Two arms of a scissor lift hang side by side on a pin that stands out from the end of an aluminium crossbar. Design that pin.

- From the crossbar's end face outward, the arms' 15 mm bushes lie at 0.1 to 12.1 and at 16.2 to 28.2 mm.
- A 30 mm cap keeps the arms on. Its inner face is 32.4 mm out, and its two M3 screws sit 8 mm apart.
- Inside the crossbar there are 23 mm of depth for the pin. An M5 set screw meets it from the side, 12.5 mm in.
- With a blocked tray each arm pulls with 3.75 kN, both the same way.
- The arms swing 31° a stroke in dry, lined bushes.
- Make 300 a year.

The pin is a short cantilever. Its two loads act 6.1 and 22.2 mm out, so the root sees 3,750 × 28.3 = 106 N m. On the 15 mm that the bushes allow, this is 323 MPa. Quenched and tempered 42CrMo4 yields at more than 650, so I turn the pin from that and grind it, as the lined bushes need a smooth journal.

Inside the crossbar nothing holds me to 15 mm. A 2 mm cone widens the pin to 20 for its press seat, as the bending still rises a little inside the bar.

A groove 5.5 wide and 1.5 deep takes the set screw's tip, so the pin can't creep out even if the press fit relaxes. It lies well inside the seat, on the thick part. The outer end has two M3 threads, 8 deep, for the cap. The finish is oil only, to keep the fits.

The pin also needs a way out for the air. Its seat is blind, and once a plain pin's end has passed the set screw's hole, it shuts in the last 8 mm of air, which can hold it off the floor or push it back. So a flat 0.3 deep runs along the seat, from the inner end to the groove, and the air leaves through the set screw's hole. The set screw goes in afterwards.

The model, in build123d:

```python
"""Stub pin. Pressed to the floor of its seat in the crossbar.

Z points outward along the pin, and z = 0 is its outer end; the crossbar's end face lies at z = -32.4.
"""

import math
from build123d import *

LOW = (Align.CENTER, Align.CENTER, Align.MIN)
HIGH = (Align.CENTER, Align.CENTER, Align.MAX)
PITCH = {3: 0.5, 4: 0.7, 5: 0.8, 6: 1.0}  # ISO metric coarse
LEAD_IN = 0.5


def ring(d, count, start=0):
    """Even places on a pitch circle."""
    turns = [math.radians(start + 360 * k / count) for k in range(count)]
    return [(d / 2 * math.cos(t), d / 2 * math.sin(t)) for t in turns]


def bore(d, depth):
    """A plain hole, down from each current location."""
    Cylinder(d / 2, depth, align=HIGH, mode=Mode.SUBTRACT)


def tapped(size, depth):
    """A blind thread; its core hole runs three pitches deeper."""
    bore(size, depth)
    bore(size - PITCH[size], depth + 3 * PITCH[size])


def figure(points, grow=0):
    """A polygon, grown or shrunk all round."""
    corners = [Vector(*p) for p in points]
    if sum(a.cross(b).Z for a, b in zip(corners, corners[1:] + corners[:1])) < 0:
        corners.reverse()
    outward = [(b - a).normalized().cross(Vector(0, 0, 1)) for a, b in zip(corners, corners[1:] + corners[:1])]
    with BuildSketch() as shape:
        Polygon(*(p + (a + b) * (grow / (1 + a.dot(b))) for p, a, b in zip(corners, outward[-1:] + outward, outward)), align=None)
    return shape.sketch


def turned(points):
    """The half section (radius, height) of a round piece, ready to revolve about Z."""
    return Plane.XZ * figure(points)


LINK_T = 15
PIN_D, PRESS, RUN, PLAY = 15, 0.04, 0.04, 0.1
BUSH_FLANGE = (23, 1)
STEP = BUSH_FLANGE[1] + PLAY
INNER_X = 98
OUTER_X = INNER_X + LINK_T + STEP
FRAME_X, CAP_X = INNER_X - STEP, OUTER_X + LINK_T + 2 * PLAY
CAP_SCREWS = ring(8, 2, 90)
CAP_THREAD = 8
ROOT_D = 20
ROOT_CONE = 2
STUB_SEAT = 23
STUB_GROOVE = (5.5, 1.5)
STUB_GROOVE_X = FRAME_X - 12.5
VENT = 0.3  # depth of the flat that lets the air out of the blind seat


def pin_profile(running, cone, root_d, pressed, head=None):
    """Half section of a pivot pin from its free end down: running seat, a cone, press seat, and a head or a lead-in."""
    run, tight, end = (PIN_D - RUN) / 2, (root_d + PRESS) / 2, -running - cone - pressed
    top = [(0, 0), (run - LEAD_IN, 0), (run, -LEAD_IN), (run, -running), (tight, -running - cone)]
    if head:
        return top + [(tight, end), (head[0] / 2, end), (head[0] / 2, end - head[1]), (0, end - head[1])]
    return top + [(tight, end + 1), (tight - LEAD_IN, end), (0, end)]


STUB_PIN = pin_profile(CAP_X - FRAME_X, ROOT_CONE, ROOT_D, STUB_SEAT - ROOT_CONE)
STUB_GROOVE_D, STUB_GROOVE_Z = ROOT_D - 2 * STUB_GROOVE[1], STUB_GROOVE_X - CAP_X - STUB_GROOVE[0] / 2


def pin(profile):
    with BuildPart() as part:
        revolve(turned(profile), Axis.Z)
        with Locations(CAP_SCREWS):
            tapped(3, CAP_THREAD)
    return part.part


def tube(outer, inner, length):
    with BuildPart() as part:
        Cylinder(outer / 2, length, align=LOW)
        Cylinder(inner / 2, length, align=LOW, mode=Mode.SUBTRACT)
    return part.part


with BuildPart() as stub:
    add(pin(STUB_PIN))
    add(Pos(0, 0, STUB_GROOVE_Z) * tube(ROOT_D + 1, STUB_GROOVE_D, STUB_GROOVE[0]), mode=Mode.SUBTRACT)
    with Locations((0, (ROOT_D + PRESS) / 2 - VENT, STUB_GROOVE_X - CAP_X)):  # from the groove to the inner end
        Box(ROOT_D, ROOT_D, STUB_SEAT, align=(Align.CENTER, Align.MIN, Align.MAX), mode=Mode.SUBTRACT)

result = stub.part
```
